Needed: the receptacle end of a 1000 V inline fuse holder, 200,000 a year. It surrounds a live pin and accepts a cable's latching plug. Sizes run from the shoulder facing the holder's barrel, plus outwards.

- Mating face at +36.5. The plug needs a 9.7x5 mouth and an 8.1 bore, 23 deep.
- Plug: 8 mm nose, 22.5 long; two arms 4.4 wide, inner faces 6.5 off axis at the root, outer faces up to 8.0; barbs to 8.75, their backs 7.2 past the face, tips at 9.7. Fingers must reach the tips to release them. Holds 50 N.
- Pin contact, entering from the barrel: 12.5 cup from -10.5 to -0.35, 7.35 hub to +2.2, 4.5 neck to +4.4, 5.4 stem to +12.2, 4 mm pin to +23.3. Hold it against 20 N.
- Barrel: end at -1.6, M16x1 from -2.4 to -8.1, 14.8 bore to a stop at -13.1; 15x2 O-ring between.
- Contact up to 110 °C.

A 12 mm sleeve round the bore does the insulating, and the body widens to 19 mm at the sides, where the arms run. The windows open through the sides, where finger and thumb reach the arm tips.

The windows run from 6.9 to 12.2 mm behind the mouth. Their front edges sit 0.3 mm ahead of the barbs' backs, so the arms can spring out before they take load. Channel mouths flare by 0.6 mm a side to gather a twisted plug.

It is injection moulded in flame-retardant polycarbonate. The mould parts through the windows, and these and eight pockets open along its pull with 0.5° of draft. The pockets thin the solid sides to a 1.6 mm web.

Two catches snap 0.4 mm into the contact's neck; the front core forms their holding faces. On the spigot, a 14.6 mm shroud stands 2.6 mm beyond the cup and meets the barrel's stop, which sets the ring's squeeze at 20 %.

The part in build123d (millimetres):

```python
"""Receptacle housing."""

from math import radians, tan
from build123d import *

draft = 0.5
slope = tan(radians(draft))
thread_d = 16
thread_l = 6.5
stop_at = 11.5
seal_gap = 1.6
neck_d = 15.2
body_d, flats, flange_l = 19, 11, 0.8
boss_d, boss_from, boss_to = 14.5, 5.4, 9.6
sleeve_d, sleeve_from = 12, 12
spigot_l, thread_end = seal_gap + stop_at, seal_gap + thread_l - 0.3
shroud_d = 14.6  # covers the cup's fingers and pilots the thread
web = 1.6  # between the front and back pockets
cup_room_d, cup_room_to = 12.6, 0.6
seat_d, seat_to, stem_bore = 7.5, 2.2, 5.5  # take the contact's hub and stem
catch_tip, catch_at, catch_root = 2.5, 4.2, 10.8
catch_bore, catch_w, catch_t = 4.6, 3, 0.9
well_d, well_pitch = 5.6, 4.8
receptacle_l = 36.5
window_at, window_l, window_x, ear_x = 6.9, 5.3, 5.3, 8.5
mouth_d, mouth_l, bore_d, bore_l = 9.7, 5, 8.1, 23  # both widen outward by the draft
channel_in, channel_out, channel_w, channel_lead = 6, 8, 4.8, 0.6  # for the mate's arms
long_pocket = [(5.2, 13.3), (7.3, 13.3), (7.3, 22.3), (5.2, 22.3)]
short_pocket = [(5.1, 5.3), (6.6, 3), (7.4, 3), (7.4, 10.9), (5.1, 10.9)]


def turned(*points):
    """A body of revolution about z, from (diameter, z) along its outline."""
    with BuildPart() as body:
        with BuildSketch(Plane.XZ):
            Polygon((0, points[0][1]), *[(d / 2, z) for d, z in points], (0, points[-1][1]), align=None)
        revolve()
    return body.part


def widened(d, length):
    return d + 2 * slope * length


def four_times(tool):
    """A pocket or window at the left and right, front and back."""
    pair = [tool, tool.mirror(Plane.YZ)]
    return pair + [side.mirror(Plane.XZ) for side in pair]


def pocket(outline):
    with BuildPart() as tool:
        with BuildSketch(Plane.XZ.offset(boss_d / 2)) as mouth:
            Polygon(*outline, align=None)
            fillet(mouth.vertices(), 0.3)
        extrude(amount=(web - boss_d) / 2, taper=draft)
    return tool.part


def housing(length, pockets):
    """Flattened body with its pockets, boss, ring neck, threaded spigot and shroud."""
    with BuildPart() as cheeks:
        with Locations((0, 0, flange_l)), GridLocations(0, body_d + flats, 1, 2):
            Box(body_d, body_d, length, align=(Align.CENTER, Align.CENTER, Align.MIN))
        add(turned((body_d + 0.2, flange_l), (boss_d, boss_from), (boss_d, boss_to), (sleeve_d, sleeve_from),
                   (sleeve_d, length + flange_l)), mode=Mode.SUBTRACT)
    with BuildPart() as body:
        add(turned((shroud_d, -spigot_l), (shroud_d + 0.1, -thread_end), (thread_d, 0.5 - thread_end), (thread_d, -seal_gap - 0.6),
                   (neck_d, -seal_gap - 0.2), (neck_d, 0), (body_d, 0), (body_d, length)))
        add(cheeks.part, mode=Mode.SUBTRACT)
        fillet(body.edges().group_by(Axis.Z)[-1].filter_by(GeomType.CIRCLE).group_by(SortBy.RADIUS)[-1], 0.3)
        for outline in pockets:
            add(four_times(pocket(outline)), mode=Mode.SUBTRACT)
    return body.part


def contact_room():
    """Room for the cup and the hub, and the wells round the two catches."""
    catch_d, catch_l = stem_bore + 2 * catch_t, catch_root - catch_tip
    well = turned((widened(well_d, catch_root), 0), (well_d, catch_root))
    with BuildPart() as catches:
        with BuildSketch(Plane.XY.offset(catch_tip)):
            Rectangle(catch_w, cup_room_d)
        extrude(amount=catch_l, taper=-draft)
        add(turned((catch_d, catch_tip), (widened(catch_d, catch_l), catch_root)), mode=Mode.INTERSECT)
        add(turned((stem_bore + 0.1, catch_tip), (catch_bore, catch_at - 0.5), (catch_bore, catch_at)), mode=Mode.SUBTRACT)
    with BuildPart() as room:
        add(turned((widened(cup_room_d, spigot_l + cup_room_to), -spigot_l), (cup_room_d, cup_room_to), (seat_d + 0.4, cup_room_to),
                   (seat_d, cup_room_to + 0.2), (seat_d, seat_to), (stem_bore + 0.2, seat_to), (stem_bore, catch_at)))
        with GridLocations(0, well_pitch, 1, 2):
            add(well)
        add(catches.part, mode=Mode.SUBTRACT)
    return room.part


def mate_room():
    """Room for the pin's stem, and for the mate's nose and arms."""
    step, floor = receptacle_l - mouth_l, receptacle_l - bore_l
    depth = channel_out - channel_in
    with BuildPart() as channel:
        for z, lead in ((-window_at - 0.1, 0), (-1, 0), (0, channel_lead)):
            with BuildSketch(Plane.XY.offset(receptacle_l + z)):
                RectangleRounded(widened(depth, window_at + z), widened(channel_w, window_at + z) + 2 * lead, 0.2)
        loft(ruled=True)
    with BuildPart() as room:
        add(turned((stem_bore, catch_at), (stem_bore, floor), (bore_d, floor), (widened(bore_d, step - floor), step),
                   (mouth_d, step), (widened(mouth_d, mouth_l - 0.6), receptacle_l - 0.6), (mouth_d + 0.8, receptacle_l)))
        with GridLocations(channel_in + channel_out, 0, 2, 1):
            add(channel.part)
    return room.part


top = receptacle_l - window_at
bottom, rim = top - window_l, body_d / 2 + 0.2
with BuildPart() as window:
    with BuildSketch(Plane.XZ):
        Polygon((window_x, bottom), (rim, bottom), (rim, top + 2.1), (ear_x, top), (window_x, top), align=None)
    extrude(amount=sleeve_d / 2, taper=-draft)
with BuildPart() as receptacle:
    add(housing(receptacle_l, [long_pocket, short_pocket]))
    add(four_times(window.part), mode=Mode.SUBTRACT)
    with BuildSketch(Plane.XZ):  # a chamfer runs round the body under the windows
        Polygon((ear_x - 0.2, bottom + 0.2), (rim, bottom + ear_x - rim), (rim, bottom + 0.2), align=None)
    revolve(mode=Mode.SUBTRACT)
    add([contact_room(), mate_room()], mode=Mode.SUBTRACT)

result = receptacle.part
```
